An aircraft's camera pod hangs from a pan joint above and is carried by a roll joint behind it; one arm connects the two. With the pod's centre as datum, y aft and z up, the pan shaft's face is at z 221 on the axis y 36. It has a 36 mm pilot, a 4 mm dowel and six M5 threads on a 47 mm circle, and leads come down its middle that must leave at the sides. The roll joint's plate, 84 mm wide, meets the arm at y 232, between z 68 and 100, and is held by six M5 screws at x 0 and ±33, z 75 and 93; its drive, 112 mm across, runs aft below that. The fork sweeps a 186 mm radius about the roll axis, which runs fore and aft through the datum. Air pushes the pod aft with 330 N, whichever way the pan joint has turned the arm, and pan torque peaks at 45 N m. Every gram counts, but stiffness counts more. Rain is kept off by shells, which need M4 threads in the arm's top at x ±34, y 66 and 123, and in its sides at y 52, z 211. The roll motor's board sits in a box behind the roll end, on four M3 screws at x ±36, z 72 and 116. Build rate: 12 a year.

Stiffness in bending and twist decides, so the arm is one curved beam, 84 mm wide, without a joint at the knee. Its underside lies at z 200, 14 mm clear of the fork's sweep, and it is 21 mm thick there, 26 mm at the roll end and about 29 mm in the knee.

Open pockets would lighten it but let it twist. Instead eleven holes are bored right across the width. They leave two continuous skins joined by webs and take out 3,166 mm² × 84 mm, or 0.72 kg. In the straight part the skins are 2.5 mm: 330 N × 0.21 m over 18.5 mm between their centres gives 3.7 kN, or 18 MPa, and 21 MPa where the slot for the leads narrows the upper skin. That is with the arm facing ahead. Panned a quarter turn, it takes the same 69 N m as twist, and the webs feel it most: each passes 69 N m × 18 mm / (2 × 18.5 mm) = 34 N m from skin to skin, or 29 N/mm at its ends. That bends the thinnest web, 1.3 mm, to roughly 110 MPa, against a yield of 240 MPa.

The first bore is also the way out for the leads: a slot from the pan shaft runs into it, and they leave at either side.

It is milled from a 6061-T6 block and bored from the side. A forging would need dies for a dozen pieces a year.

The model, in FreeCAD:

```python
"""Yoke arm."""

import math
import FreeCAD as App
import Part
from FreeCAD import Vector

POD_AHEAD = 36                    # tilt axis ahead of the pan axis, which nearly balances the yoke
DOWEL_SLIP = 4.02
SERVO = dict(holes=(72, 44))      # axis servo board
BOARD_T = 1.6
SHAFT_PILOT = 36
SHAFT_BORE = 31
SHAFT_CIRCLE = 47
NOSE_Z = 10
ARM_HALF, ARM_Z0, ARM_Z1, ARM_Y0, ARM_Y1, ARM_END, ARM_KNEE, ARM_BACK = 42, 200, 221, 232, 258, 68, 100, 110
ARM_BORES = [(81, 16), (99, 16), (114, 10), (135, 16)]   # cross bores leave two skins that carry the twist: y, diameter
KNEE_BORES = [(79, 111.5, 18), (67, 113.3, 22), (54, 114.3, 24), (40.5, 114.5, 24), (27, 114.2, 24), (14, 113.6, 22), (4, 110, 12)]   # angle, radius, diameter
ROLL_Y = 210
FAIRING_PILLARS = [(ARM_HALF, 52, 211)]   # foot
FAIRING_SKIN = 2
SERVO_BOX = dict(post=5, at=94)   # it keeps the roll board dry
GROMMET = (9, 6, 2)
PITCH = {3: 0.5, 4: 0.7, 5: 0.8}
CLEARANCE = {5: 5.5}
HEADS = {5: 8.5}   # across
X, Y, Z = Vector(1, 0, 0), Vector(0, 1, 0), Vector(0, 0, 1)
GROMMET_T = 2 * GROMMET[2] + FAIRING_SKIN


def circle(d, count, start=0):
    return [(d / 2 * math.cos(a), d / 2 * math.sin(a)) for a in (math.radians(start + 360 * k / count) for k in range(count))]


def corners(size, at=(0, 0)):
    return [(at[0] + i * size[0] / 2, at[1] + j * size[1] / 2) for i in (-1, 1) for j in (-1, 1)]


def bores(spots, way, d, depth):
    """Cylinders from each spot along way."""
    return [Part.makeCylinder(d / 2, depth, spot, way) for spot in spots]


def tapped(spots, way, d, reach):
    """Tapped holes from spots on the face, way pointing in; reach is the screw's length in the piece."""
    mouths = [spot - way * 0.5 for spot in spots]
    deep = math.ceil(reach + 1.5 * PITCH[d]) + 0.5
    return bores(mouths, way, d, deep) + bores(mouths, way, round(d - PITCH[d], 2), deep + 2 * PITCH[d])


def cut_all(body, tools):
    for tool in tools:
        body = body.cut(tool)
    return body


def at_side(y, z):
    return Vector(-ARM_HALF, y, z)


def line(a, b):
    return Part.LineSegment(a, b).toShape()


# side profile
knee_y, knee_z = ARM_Y0 - ARM_KNEE, ARM_Z0 - ARM_KNEE
back_y, back_z = ARM_Y1 - ARM_BACK, ARM_Z1 - ARM_BACK
c45 = math.sqrt(0.5)
knee_start, knee_end = at_side(knee_y, ARM_Z0), at_side(ARM_Y0, knee_z)
knee_middle = at_side(knee_y + ARM_KNEE * c45, knee_z + ARM_KNEE * c45)
back_start, back_end = at_side(ARM_Y1, back_z), at_side(back_y, ARM_Z1)
back_middle = at_side(back_y + ARM_BACK * c45, back_z + ARM_BACK * c45)
profile = Part.Wire([
    line(at_side(2, ARM_Z0), knee_start),
    Part.Arc(knee_start, knee_middle, knee_end).toShape(),
    line(knee_end, at_side(ARM_Y0, ARM_END)),
    line(at_side(ARM_Y0, ARM_END), at_side(ARM_Y1, ARM_END)),
    line(at_side(ARM_Y1, ARM_END), back_start),
    Part.Arc(back_start, back_middle, back_end).toShape(),
    line(back_end, at_side(4, ARM_Z1)),
    line(at_side(4, ARM_Z1), at_side(2, ARM_Z1 - 2)),
    line(at_side(2, ARM_Z1 - 2), at_side(2, ARM_Z0)),
])
part = Part.Face(profile).extrude(X * (2 * ARM_HALF))

cross = [(y, (ARM_Z0 + ARM_Z1) / 2, d) for y, d in ARM_BORES]
cross += [(knee_y + r * math.cos(math.radians(angle)), knee_z + r * math.sin(math.radians(angle)), d) for angle, r, d in KNEE_BORES]
for y, z, d in cross:
    part = part.cut(Part.makeCylinder(d / 2, 2 * ARM_HALF + 2, Vector(-ARM_HALF - 1, y, z), X))

# cable way into the first cross bore
way_end = ARM_BORES[0][0] - 2
a, b = Vector(-7, POD_AHEAD, ARM_Z1), Vector(7, POD_AHEAD, ARM_Z1)
c, d = Vector(7, way_end, ARM_Z1), Vector(-7, way_end, ARM_Z1)
slot = Part.Wire([line(a, b), line(b, c), Part.Arc(c, Vector(0, way_end + 7, ARM_Z1), d).toShape(), line(d, a)])
pan_shaft = Vector(0, POD_AHEAD, ARM_Z1)
part = part.cut(Part.Face(slot).extrude(Z * -15))
part = cut_all(part, bores([pan_shaft], -Z, SHAFT_BORE - 5, 15)).removeSplitter()

part = cut_all(part, bores([pan_shaft], -Z, SHAFT_PILOT, 3.5))
part = cut_all(part, bores([pan_shaft - Y * (SHAFT_CIRCLE / 2)], -Z, DOWEL_SLIP, 7))

# arm screws, their heads sunk from below
seats = [pan_shaft + Vector(x, y, -15) for x, y in circle(SHAFT_CIRCLE, 6)]
part = cut_all(part, bores([seat - Z * 0.5 for seat in seats], Z, CLEARANCE[5], 16))
part = cut_all(part, bores(seats, -Z, HEADS[5] + 1, 6))

lap_screws = [Vector(x, ARM_Y0, z) for x in (-33, 0, 33) for z in (75, 93)]
part = cut_all(part, tapped(lap_screws, Y, 5, 25 - (ARM_Y0 - ROLL_Y - NOSE_Z)))

for side in (-1, 1):
    pillar_studs = [Vector(side * x, y, z) for x, y, z in FAIRING_PILLARS]
    part = cut_all(part, tapped(pillar_studs, X * -side, 4, 8))

yoke_top_screws = [Vector(x, y, ARM_Z1) for x in (-34, 34) for y in (66, 123)]
part = cut_all(part, tapped(yoke_top_screws, -Z, 4, 16 - GROMMET_T))

servo_long_screws = [Vector(x, ARM_Y1, z) for x, z in corners(SERVO["holes"], (0, SERVO_BOX["at"]))]
part = cut_all(part, tapped(servo_long_screws, -Y, 3, 12 - BOARD_T - SERVO_BOX["post"]))

result = part
Part.show(result)
```
